Two of these carry the hinge shaft of a motor-driven lid, one at each side of a robot's deck. Make one design for both sides.

Datum is the shaft's axis, with x across it and z up. The deck's top lies at z -78; it is 6 mm thick and open from below. The shaft turns in a flanged plain bush from our stock: 8 bore, 10 outside, 10 long, flange 1 thick. On one side a gear motor sits against the inner face. It has M4 threads, 8 deep, at (-8, -22), (8, -22) and (0, -37), and reacts up to 6 N m. On the outer face the lid's arm sweeps past. From motor to lid arm there are 11.2 mm for block and bush flange together. We need 800 a year; some rain gets in.

The gap of 11.2 mm sets the thickness: a 10 mm plate plus the 1 mm flange leaves 0.2 mm of play. That suits 5052-H32 plate, laser cut to outline, then bored, drilled and tapped. Rolled plate can come some 0.3 mm over its 10 mm, which would press the flange against the lid's arm, so measure each sheet before cutting and use none over 10.1 mm; that keeps at least 0.1 mm of play.

The 10 mm bore takes the bush as a press fit over its full length. The three motor holes are countersunk, because the lid's arm passes 1.2 mm from that face and any standing head would catch it. The second block has the same holes and leaves them empty.

The outline narrows from a 42 mm foot to 22 mm at the top. Two M5 threads, 12 mm deep and 28 mm apart, enter the foot from below, so the deck's underside takes the screws. The motor's 6 N m pulls on one of them with 6 / 0.028 = 214 N, little for an M5. The plate leaves 2.5 mm of metal on each side of the thread.

The part in build123d (millimetres):

```python
"""Hinge block."""

import math
from functools import cache
from build123d import *

ADD = Mode.ADD
CUT = Mode.SUBTRACT
WAY = {"x": (1, 0, 0), "y": (0, 1, 0), "z": (0, 0, 1)}
CENTRE = ((0, 0),)
PITCH = {2: 0.4, 2.5: 0.45, 3: 0.5, 4: 0.7, 5: 0.8, 6: 1, 8: 1.25, 10: 1.5}
TAP_DRILL = {2: 1.6, 2.5: 2.05, 3: 2.5, 4: 3.3, 5: 4.2, 6: 5, 8: 6.8, 10: 8.5}
CLEAR = {2: 2.4, 2.5: 2.9, 3: 3.4, 4: 4.5, 5: 5.5, 6: 6.6, 8: 9}


def across(axis, at):
    """The sketch plane square to an axis: (y, z) across x, (x, z) across y, (x, y) across z."""
    return {"x": Plane.YZ.offset(at), "y": Plane.XZ.offset(-at), "z": Plane.XY.offset(at)}[axis]


def point(axis, at, spot):
    u, v = spot
    return {"x": (at, u, v), "y": (u, at, v), "z": (u, v, at)}[axis]


def both(half):
    """A symmetric outline from the corners of its +u half."""
    return [*half, *((-u, *rest) for u, *rest in reversed(half))]


def outline(points, grow=0):
    """A sketch through corners (u, v) or (u, v, radius), grown all round."""
    flat = [p[:2] for p in points]
    if sum(a[0] * b[1] - a[1] * b[0] for a, b in zip(flat, flat[1:] + flat[:1])) < 0:
        flat.reverse()
    with BuildSketch() as sketch:
        Polygon(*flat, align=None)
        for u, v, *radius in points:
            if radius and radius[0]:
                fillet(sketch.vertices().sort_by_distance((u, v, 0))[0], radius[0])
        if grow:
            offset(amount=grow, kind=Kind.INTERSECTION)
    return sketch.sketch


def circles(d, spots=CENTRE):
    with BuildSketch() as sketch:
        with Locations(*spots):
            Circle(d / 2)
    return sketch.sketch


def pad(axis, sketch, start, end, mode=ADD):
    """Extrudes a sketch along an axis."""
    return extrude(across(axis, min(start, end)) * sketch, amount=abs(end - start), dir=WAY[axis], mode=mode)


def boss(axis, d, start, end, spots=CENTRE, mode=ADD):
    return pad(axis, circles(d, spots), start, end, mode)


def holes(axis, d, start, end, spots=CENTRE):
    return boss(axis, d, start, end, spots, CUT)


def tapped(axis, size, face, depth, spots=CENTRE):
    """Blind threads from a face, depth signed along the axis, with the tap drill three pitches deeper."""
    holes(axis, size, face, face + depth, spots)
    holes(axis, TAP_DRILL[size], face, face + depth + math.copysign(3 * PITCH[size], depth), spots)


def turned(profile, mode=ADD, at=Location()):
    """Revolves corners (diameter, z) or (diameter, z, radius) about the z axis of a place."""
    section = Plane.XZ * outline([(d / 2, z, *rest) for d, z, *rest in profile])
    return revolve(at * section, Axis(at), mode=mode)


TO_X, TO_Y, FLIP = Rot(0, 90, 0), Rot(-90, 0, 0), Rot(180, 0, 0)


def facing(axis, way, at, spots):
    """Places whose z looks along an axis, one way or the other: for screws, pins and bushes."""
    turn = {"x": TO_X, "y": TO_Y, "z": Location()}[axis] * (FLIP if way < 0 else Location())
    return [Pos(point(axis, at, spot)) * turn for spot in spots]


HINGE = (196, 624)
BLOCK_T = 10
BLOCK_FOOT = 14
LID_MOTOR_SCREWS = [(-8, -22), (8, -22), (0, -37)]
PLATE_T = 6
DECK_Z = 540
BUSH_D = 10


@cache
def make_hinge_block():
    foot = DECK_Z + PLATE_T - HINGE[1]
    with BuildPart() as bearing:
        pad("y", outline(both([(BLOCK_FOOT + 7, foot), (BLOCK_FOOT + 7, foot + 20), (11, 11, 9)])), -BLOCK_T / 2, BLOCK_T / 2)
        holes("y", BUSH_D, -BLOCK_T, BLOCK_T)
        holes("y", CLEAR[4], -BLOCK_T, BLOCK_T, LID_MOTOR_SCREWS)
        for at in facing("y", -1, BLOCK_T / 2, LID_MOTOR_SCREWS):
            turned([(0, 0), (8.96, 0), (0, 4.48)], CUT, at)
        tapped("z", 5, foot, 12, [(-BLOCK_FOOT, 0), (BLOCK_FOOT, 0)])
    return bearing.part


result = make_hinge_block()
```
